On the undriven side of a pool robot an endless track links the two rollers and helps it over steps.
- Wheels: two pulleys of 27 teeth, 7.4 mm pitch, with centres 344.1 mm apart. The centres are fixed and there is no tensioner.
- Their grooves are 2.4 mm deep and, at their tightest, 4.3 mm wide at the mouth and 2.7 mm at the floor. Flanges 70 mm across stand 23 mm apart.
- The brushes beside it hold the wheels' axes about 48 mm above an even floor. The track should stay clear of that floor, yet bite on the edges of steps.
- 50 rpm, reversing, with up to 95 N of pull at a stall.
- Chlorinated water and sun.
- The maker can't mould round cords or inserts.
- 8,000 a year.

The path round both wheels is 2 × 344.1 + 199.8 = 888 mm, exactly 120 teeth. With fixed centres the track has to make its own tension. I mould it as a closed loop 0.6% short, and stretching it on gives about 30 N in each run.

Without cords the band itself carries the pull, so the material is a firm TPU of Shore 50 D. It has to be a polyether grade with a UV stabiliser, because polyester TPU breaks down in water. The band is 22 × 2.5 mm, or 55 mm², and 95 N puts 1.7 MPa in it. It will still stretch at a stall, so skipping has to be tested.

The teeth are 2.4 mm high and slightly narrower than their grooves. Every third one has a lug behind it, 8 mm high and 7.6 mm long at its root. The 14.6 mm of band between lugs lets it bend round the wheels. The lugs reach 41 mm from the axis, some 7 mm short of the floor.

The part in CadQuery (millimetres):

```python
"""Idle track. X runs along the robot, Y up from 39 mm under the wheels' axes (not from the floor), Z across from the middle of the track."""

import math
import cadquery as cq

TOOTH_PITCH, PULLEY_TEETH, TEETH_A_LUG = 7.4, 27, 3
PITCH_R = TOOTH_PITCH * PULLEY_TEETH / math.tau
BAND_IN, BAND_OUT, TOOTH_H, LUG_H = 1.3, 1.2, 2.4, 8
TOOTH_ROOT, TOOTH_TIP = 3.6, 2.2
TRACK_W = 22
TRACK_STRETCH = 0.8  # the tracks are moulded this far inside their pulleys: 0.6% short, about 30 N in each run
IDLE_TEETH = 120
ROLLER_X = (IDLE_TEETH - PULLEY_TEETH) * TOOTH_PITCH / 4
ROLLER_Z = 39

radius = PITCH_R - TRACK_STRETCH
half = TRACK_W / 2


def belt_place(k):
    """The place of tooth k on the belt line, anticlockwise from the middle of the lower run; x along the belt, y inward."""
    turns, k = divmod(k, IDLE_TEETH // 2)
    along = k * (4 * ROLLER_X + math.tau * radius) / IDLE_TEETH
    bend = math.pi * radius
    if along < ROLLER_X:
        x, angle = along, 0
    elif along < ROLLER_X + bend:
        x, angle = ROLLER_X, math.degrees((along - ROLLER_X) / radius)
    else:
        x, angle = 2 * ROLLER_X + bend - along, 180
    if turns:
        x, angle = -x, angle + 180
    return cq.Location((x, ROLLER_Z, 0), (0, 0, 1), angle) * cq.Location((0, -radius, 0))


def belt_slot(out):
    """Length and width of the belt's outline, moved outward from the belt line."""
    return 2 * (ROLLER_X + radius + out), 2 * (radius + out)


places = [belt_place(k) for k in range(IDLE_TEETH)]

tooth = (
    cq.Workplane("XY")
    .polyline([
        (-TOOTH_ROOT / 2 - 0.15, BAND_IN - 0.5),
        (TOOTH_ROOT / 2 + 0.15, BAND_IN - 0.5),
        (TOOTH_TIP / 2, BAND_IN + TOOTH_H),
        (-TOOTH_TIP / 2, BAND_IN + TOOTH_H),
    ])
    .close()
    .extrude(half, both=True)
)

lug = (
    cq.Workplane("XZ")
    .workplane(offset=BAND_OUT - 0.6)
    .rect(2 * (3.8 - 0.02), 2 * (half - 0.02))
    .workplane(offset=LUG_H - 0.4)
    .rect(2 * (3.8 - 0.9), 2 * (half - 0.9))
    .workplane(offset=1)
    .rect(2 * (3.8 - 1.6), 2 * (half - 1.6))
    .loft(ruled=True)
)

teeth = cq.Workplane("XY").pushPoints(places).eachpoint(lambda loc: tooth.val().moved(loc))
lugs = cq.Workplane("XY").pushPoints(places[::TEETH_A_LUG]).eachpoint(lambda loc: lug.val().moved(loc))

track = (
    cq.Workplane("XY", origin=(0, ROLLER_Z, 0))
    .slot2D(*belt_slot(BAND_OUT))
    .slot2D(*belt_slot(-BAND_IN))
    .extrude(half, both=True)
    .union(teeth)
    .union(lugs)
)

result = track
```
